We need the body of a robot wrist, 1,000 a year. Origin where the axes cross: y is the bend axis, −z points to the tool. It swings ±120° between fork cheeks at y ±28; the fork's back wall, with its plug, is 55.5 mm away.

- Bend reducer, from +y: 38 mm body ending at y 19, 24 mm hub ending at y 16, six M3 threads on 13.8, two 2.5 mm dowels on 19.5.
- Opposite: a 20 × 32 × 7 bearing, outer face at y −26.5.
- Tool reducer: face at z −37, 26 mm pilot 1 mm high, six M2.5 screws on 45.
- Tool shaft: two 8 × 19 × 6 bearings, z −18 to −24 and −30 to −36. It goes in from below with its gear on.
- Two greased mitre gears, 17.1 mm across, mesh at the origin.
- A 3 mm setting pin enters the −y face at z −25.

Peak torque is 8.3 N m about either axis.

Two crossing cylinders, 54 mm across on the bend axis and 52 on the tool axis, are sized by the reducers: they leave 7 mm round the bend reducer's 40 mm recess and 2.25 mm outside the tool reducer's threads, but 11 mm or more round the bearings and gears. They are sand cast in A356 and bored from three sides. The barrel is 53 mm wide, so each fork cheek has 1.5 mm of clearance.

The bend hub bolts to a 6 mm wall between y 10 and 16. Its screws go in from the gear room, with their heads sunk so that 3.7 mm is clamped. By friction they hold 6 × 2.2 kN × 0.15 × 6.9 mm = 13.7 N m, against 8.3; the dowels are there for shocks.

A 27 mm bore makes the gear room. Below it the opening is 17.6 mm: the 17.1 mm gear passes through, and the 19 mm bearing stops on its edge. Both tool bearings share one 19 mm bore, so they line up. M5 threads at the top and front take a grease nipple and a drain plug.

The model, in build123d:

```python
"""Wrist housing."""

import math
from collections import namedtuple
from functools import cache
from build123d import *

def ring_of(count, diameter, start=0, about=(0, 0)):
    turns = [math.radians(start + 360 * k / count) for k in range(count)]
    return [(about[0] + diameter / 2 * math.cos(a), about[1] + diameter / 2 * math.sin(a)) for a in turns]


def polar(radius, angle):
    return ring_of(1, 2 * radius, angle)[0]


def sector(size):
    """The outline of a piece of a ring about the origin, between two radii and two angles."""
    def corner(radius, angle, way):
        return (*polar(radius + 0.005, angle + way * math.degrees(math.asin(size.corner / radius))), size.corner)
    near, far = size.inner + size.corner, size.outer - size.corner
    return [corner(near, size.start, 1), corner(far, size.start, 1), (0, 0, size.outer),
            corner(far, size.end, -1), corner(near, size.end, -1), (0, 0, -size.inner)]


AXIS = [(0, 0)]
STOCK = 2
LEAD_IN = 0.5
PIN_PLAY = 0.03
FLOAT = 0.3  # room behind the bearing that does not locate its shaft
THREAD_PITCH = {2.5: 0.45, 3: 0.5, 4: 0.7, 5: 0.8}
CLEARANCE = {2.5: 2.9, 3: 3.4, 4: 4.5, 5: 5.5, 8: 9}
ZERO_D = 3
NIPPLE = 5
GREASE_WAY = 3.4
CUP_FLANGE_D, CUP_FLANGE, CUP_BODY_D, CUP_LENGTH, CUP_PCD, CUP_PILOT_D, CUP_HUB_D, CUP_HUB_PCD = 52, 3, 38, 20, 45, 26, 24, 13.8
CUP_SCREWS = ring_of(6, CUP_PCD, 30)
HUB_SCREWS, HUB_DOWELS, HUB_PILOT, HUB_GRIP, HUB_SINK_D = ring_of(6, CUP_HUB_PCD, 30), ring_of(2, 19.5), 2.5, 3.7, 6
BEARING = {"684": (4, 9, 4, 5.6), "685": (5, 11, 5, 6.9), "686": (6, 13, 5, 8.2), "698": (8, 19, 6, 11.5), "6804": (20, 32, 7, 23.8),
           "6805": (25, 37, 7, 28.8)}
FLANGED = {"F698": 22, "F6805": 40}
BEARING |= {number: BEARING[number[1:]] for number in FLANGED} | {f"{number}RS": BEARING[number] for number in ("6804", "6805")}
FORE_HALF = 33
J5_ZERO_R = 25
BARREL_R, BARREL_HALF, WRIST_FACE, WRIST_WALL = 27, 26.5, 37, 10
J5_BACK = FORE_HALF + CUP_FLANGE
J5_FACE = J5_BACK - CUP_LENGTH
WRIST_DRAIN, WRIST_DRAIN_FACE = AXIS, BARREL_R - STOCK


def spot(axis, u, v, w):
    return Vector({"X": (w, u, v), "Y": (u, w, v), "Z": (u, v, w)}[axis])


def seat(axis, point, level, way=1, across=(1, 0)):
    """A place on a face square to the axis; its z points that way along the axis."""
    return Plane(spot(axis, *point, level), x_dir=spot(axis, *across, 0), z_dir=spot(axis, 0, 0, way)).location


def arcs(circles, grow=0):
    """Start, middle, end and signed radius of each arc of an outline."""
    normals = []
    for (u0, v0, r0), (u1, v1, r1) in zip(circles, circles[1:] + circles[:1]):
        normals.append(math.atan2(v1 - v0, u1 - u0) - math.acos((r0 - r1) / math.hypot(u1 - u0, v1 - v0)))
    found = []
    for k, (u, v, r) in enumerate(circles):
        start = normals[k - 1]
        sweep = (normals[k] - start) % math.tau - (r < 0) * math.tau
        found.append((*[(u + (r + grow) * math.cos(start + f * sweep), v + (r + grow) * math.sin(start + f * sweep)) for f in (0, 0.5, 1)],
                      r + grow))
    return found


def sketch(axis, circles, level, grow=0):
    """An outline as a face square to the axis."""
    if len(circles) == 1:
        return Face(Wire.make_circle(circles[0][2] + grow, Plane(seat(axis, circles[0][:2], level))))
    bows, edges = arcs(circles, grow), []
    for bow, following in zip(bows, bows[1:] + bows[:1]):
        edges.append(Edge.make_three_point_arc(*[spot(axis, *p, level) for p in bow[:3]]))
        edges.append(Edge.make_line(spot(axis, *bow[2], level), spot(axis, *following[0], level)))
    return Face(Wire(edges))


def pad(axis, circles, start, end, draft=0, grow=0, mode=Mode.ADD):
    """Extrudes an outline between two levels; with draft it narrows toward the end."""
    if draft:
        narrow = grow - abs(end - start) * math.tan(math.radians(draft))
        return loft([sketch(axis, circles, start, grow), sketch(axis, circles, end, narrow)], ruled=True, mode=mode)
    return extrude(sketch(axis, circles, start, grow), abs(end - start), dir=spot(axis, 0, 0, end - start).normalized(), mode=mode)


def flat_face(axis, points, level=0):
    return Face(Wire.make_polygon([spot(axis, u, v, level) for u, v in points]))


def pegs(axis, points, d, start, end, mode=Mode.ADD):
    with Locations(*[seat(axis, p, (start + end) / 2) for p in points]):
        return Cylinder(d / 2, abs(end - start), mode=mode)


Cut = namedtuple("Cut", "kind axis where top bottom d", defaults=(0,))


def machine(cuts, frame=Location()):
    for cut in cuts:
        way, depth, r = math.copysign(1, cut.top - cut.bottom), abs(cut.top - cut.bottom), cut.d / 2
        if cut.kind == "face":
            pad(cut.axis, [(0, 0, 500)], cut.top + 10 * way, cut.bottom, mode=Mode.SUBTRACT)
        elif cut.kind == "pocket":
            pad(cut.axis, cut.where, cut.top, cut.bottom, mode=Mode.SUBTRACT)
        elif cut.kind == "groove":
            pad(cut.axis, sector(cut.where), cut.top, cut.bottom, mode=Mode.SUBTRACT)
        else:
            wall = [(r + LEAD_IN, 0), (r, -LEAD_IN), (r, -depth)] if cut.kind == "bore" else [(r, 0), (r, -depth)]
            if cut.kind == "tap":
                pitch = THREAD_PITCH[cut.d]
                wall += [(r - pitch / 2, -depth), (r - pitch / 2, -depth - 2 * pitch)]
            tool = Solid.revolve(flat_face("Y", [(0, 0), *wall, (0, wall[-1][1])]), 360, Axis.Z)
            with Locations(*[frame * seat(cut.axis, p, cut.top, way, (0.6, 0.8)) for p in cut.where]):
                add(tool, mode=Mode.SUBTRACT)


def nipple_seat(axis, where, outside, level, end, face_d=10, way_d=GREASE_WAY):
    """Spot face, thread and way for a grease nipple or a drain plug."""
    way = math.copysign(1, outside - level)
    return [Cut("sink", axis, where, outside, level, face_d), Cut("drill", axis, where, level, end, way_d),
            Cut("tap", axis, where, level, level - 7 * way, NIPPLE)]


@cache
def wrist_casting():
    """Parted at x = 0; the ends that are machined carry the draft."""
    with BuildPart() as wrist:
        pegs("Y", AXIS, 2 * BARREL_R, -35, 35)
        pegs("Z", AXIS, CUP_FLANGE_D, 0, -45)
        end, face = BARREL_HALF + 1.5, -WRIST_FACE - 1.5
        extrude(flat_face("Z", [(30, -end), (30, end), (0, end + 1), (-30, end), (-30, -end), (0, -end - 1)]), 60, both=True,
                mode=Mode.INTERSECT)
        extrude(flat_face("Y", [(30, face), (30, 40), (-30, 40), (-30, face), (0, face - 1)]), 60, both=True, mode=Mode.INTERSECT)
    return wrist.part


WRIST_CUTS = [
    Cut("face", "Y", None, BARREL_HALF + 3, BARREL_HALF),
    Cut("round", "Y", AXIS, BARREL_HALF, J5_FACE + HUB_PILOT, CUP_BODY_D + 2),
    Cut("bore", "Y", AXIS, J5_FACE + HUB_PILOT, J5_FACE, CUP_HUB_D),
    Cut("drill", "Y", HUB_SCREWS, J5_FACE, WRIST_WALL + 2, CLEARANCE[3]),
    Cut("ream", "Y", HUB_DOWELS, J5_FACE, WRIST_WALL - 0.5, 2.5 + PIN_PLAY),
    Cut("face", "Y", None, -BARREL_HALF - 3, -BARREL_HALF),
    Cut("bore", "Y", AXIS, -BARREL_HALF, 7 + FLOAT - BARREL_HALF, BEARING["6804"][1]),
    Cut("round", "Y", AXIS, 7 - BARREL_HALF, WRIST_WALL, 27),
    Cut("sink", "Y", HUB_SCREWS, WRIST_WALL, J5_FACE - HUB_GRIP, HUB_SINK_D),
    Cut("ream", "Y", [(0, -J5_ZERO_R)], -BARREL_HALF, 5 - BARREL_HALF, ZERO_D),
    Cut("face", "Z", None, -WRIST_FACE - 3, -WRIST_FACE),
    Cut("bore", "Z", AXIS, -WRIST_FACE, 1 - WRIST_FACE, CUP_PILOT_D),
    Cut("bore", "Z", AXIS, 1 - WRIST_FACE, -17.9, BEARING["698"][1]),
    Cut("round", "Z", AXIS, -18, -8, 17.6),
    Cut("tap", "Z", CUP_SCREWS, -WRIST_FACE, 7 - WRIST_FACE, 2.5),
    *nipple_seat("Z", AXIS, BARREL_R + 1, BARREL_R - STOCK, 13),
    *nipple_seat("X", WRIST_DRAIN, BARREL_R + 1, WRIST_DRAIN_FACE, 13)]

with BuildPart() as wrist:
    add(wrist_casting())
    machine(WRIST_CUTS)

result = wrist.part
```
